- Carries the front ends of a grill's grates and returns dripping fat to a sloping deflector behind it.
- Datum: y rearward from the front partition, z up from the seat it lies on, x from the centreline.
- Seat: level, y 0 to 58, x ±313.9, between walls at x ±316.3. The 2.4 mm gaps at its ends are open below. Two 6 mm pins stand 8.8 high at x ±289, y 46.8.
- Grate rods start at y 23.8; their undersides must lie at z 1.2, level with the rear support. Their front cross bar lies below them, at y 83.8 to 91.8 and z -6.8 to 1.2.
- Deflector: x ±283, front edge at y 76.8, with a rim turned up. Fat that falls beyond its ends runs to the grease drawers. It lifts out only when this part is gone, so this part comes off by hand.
- The front partition's top edge is folded back over the seat, with its underside at z 8, reaching to y 17.8. The shut hood rests on it.
- Load up to 180 N, at about 300 °C, with hot fat.
- One per grill, 2,000 a year.

Fat that lands here must have only one way out. The ledge is therefore a shallow tray, with its front and both ends turned up 7 mm and its rear edge open. At the front, that rim passes 1 mm under the partition's folded edge. A 7.8 mm rim would leave 0.2 mm. That is too little: folding alone can vary by as much, and a rim that comes out high jams under the edge.

It is laser cut and folded from 430 stainless, and TIG welded at its front corners and slots. The 1.2 mm thickness is also the height the rods need above the seat, so they lie straight on the sheet.

The open edge runs out past the seat and bends down 30° into a 10 mm lip. The lip's tip is nearly 6 mm behind the deflector's front edge, so drips land inside the deflector's rim. Only the last 30 mm at each end of the lip reach past the deflector; drips from there fall beside it and run to the grease drawers.

Two slots drop over the pins. They are 7 mm wide and 8.5 long, which allows for heat and lets the ledge tilt as it is lifted. The tray is 2 mm narrower than the space between the walls.

Folding alone would leave fat other ways out. The two front corners would be open by 1.7 mm, right above the gaps beside the seat, where no drawer catches what drops through. Both are therefore welded shut. Bare slots would let fat down onto the seat, so each has a collar of 1.2 mm sheet, 3 mm high and welded all round on its outside. Each collar stands between two grate rods, 2 mm from the nearer. Only a drop that falls straight into a slot gets past.

CAD program (FreeCAD, mm):

```python
"""Front ledge. It lifts off two pins, and lets the deflector out.

The part's y starts at its own front, 13.8 mm behind the partition. DRIP_Y, FRONT_LEDGE_Y and
the y of LEDGE_PINS count from the front of the cart, 125.2 mm ahead of the brief's datum.
"""

import FreeCAD as App
import Part
from FreeCAD import Vector
from math import cos, radians, sin, tan

T = 1.2
BEND = 2 * T  # outside radius of a plain bend
SIDES = (-1, 1)
WIDTH = 635
OUT = WIDTH / 2
IN = OUT - T
DRIP_Y, DRIP_L, DRIP_ANGLE, UPSTAND = (199, 537), 10, 30, 7  # the grate's ledges overhang the deflector; the rim passes 1 mm under the partition's folded edge
FRONT_LEDGE_Y, LEDGE_PLAY, LEDGE_PINS = 139, 1, [(s * 289, 172) for s in SIDES]
PIVOT_D = 6
COLLAR_H = 3  # above the tray's floor


def polar(radius, angle, about):
    return about[0] + radius * cos(radians(angle)), about[1] + radius * sin(radians(angle))


def fillet(shape, radius, middles):
    """Round the edges that have their middles at these points."""
    edges = [min(shape.Edges, key=lambda e: e.CenterOfMass.distanceToPoint(m)) for m in middles]
    return shape.makeFillet(radius, edges)


def ledge(depth, x):
    """The grate lies on it. Its front and ends are turned up, to send fat over the lip, onto the deflector."""
    tip = polar(DRIP_L, -DRIP_ANGLE, (depth, 0))
    lip_top = (depth + T * tan(radians(DRIP_ANGLE / 2)), T)
    profile = [
        (0, UPSTAND), (0, 0), (depth, 0), tip,
        polar(T, 90 - DRIP_ANGLE, tip), lip_top, (T, T), (T, UPSTAND),
    ]
    outline = Part.makePolygon([Vector(BEND - x, y, z) for y, z in profile + profile[:1]])
    sheet = Part.Face(outline).extrude(Vector(2 * (x - BEND), 0, 0))
    for (y, z), radius in [((0, 0), BEND), ((T, T), T), ((depth, 0), T), (lip_top, BEND)]:
        sheet = fillet(sheet, radius, [Vector(0, y, z)])

    # the turned-up ends, with the floor between them
    length = depth - 2 - BEND
    middle = BEND + length / 2
    inside = Part.makeBox(2 * (x - T), length, UPSTAND - T, Vector(T - x, BEND, T))
    inside = fillet(inside, T, [Vector(s * (x - T), middle, T) for s in SIDES])
    ends = Part.makeBox(2 * x, length, UPSTAND, Vector(-x, BEND, 0))
    ends = fillet(ends, BEND, [Vector(s * x, middle, 0) for s in SIDES]).cut(inside)

    # weld beads close the front corners, and stay clear of the seat
    beads = [
        Part.makeCylinder(T, UPSTAND - T / 2, Vector(s * (x - 1.5 * T), 1.5 * T, T / 2))
        for s in SIDES
    ]
    return sheet.multiFuse([ends] + beads).removeSplitter()


def pin_slots(wall=0):
    """The slots for the pins, up to the top of their collars; wall widens them all round."""
    r = (PIVOT_D + LEDGE_PLAY) / 2 + wall
    h = (PIVOT_D + 2.5) / 2 + wall - r  # from the slot's middle to the centre of each round end
    slots = []
    for x, pin_y in LEDGE_PINS:
        y = pin_y - FRONT_LEDGE_Y
        right_back, left_back = Vector(x + r, y + h, 0), Vector(x - r, y + h, 0)
        left_front, right_front = Vector(x - r, y - h, 0), Vector(x + r, y - h, 0)
        outline = Part.Wire([
            Part.Arc(right_back, Vector(x, y + h + r, 0), left_back).toShape(),
            Part.LineSegment(left_back, left_front).toShape(),
            Part.Arc(left_front, Vector(x, y - h - r, 0), right_front).toShape(),
            Part.LineSegment(right_front, right_back).toShape(),
        ])
        slots.append(Part.Face(outline).extrude(Vector(0, 0, T + COLLAR_H)))
    return slots


# the collars keep the fat on the tray out of the slots
tray = ledge(DRIP_Y[0] - FRONT_LEDGE_Y, IN - LEDGE_PLAY).multiFuse(pin_slots(T))
for slot in pin_slots():
    tray = tray.cut(slot)

result = tray.removeSplitter()
Part.show(result)
```
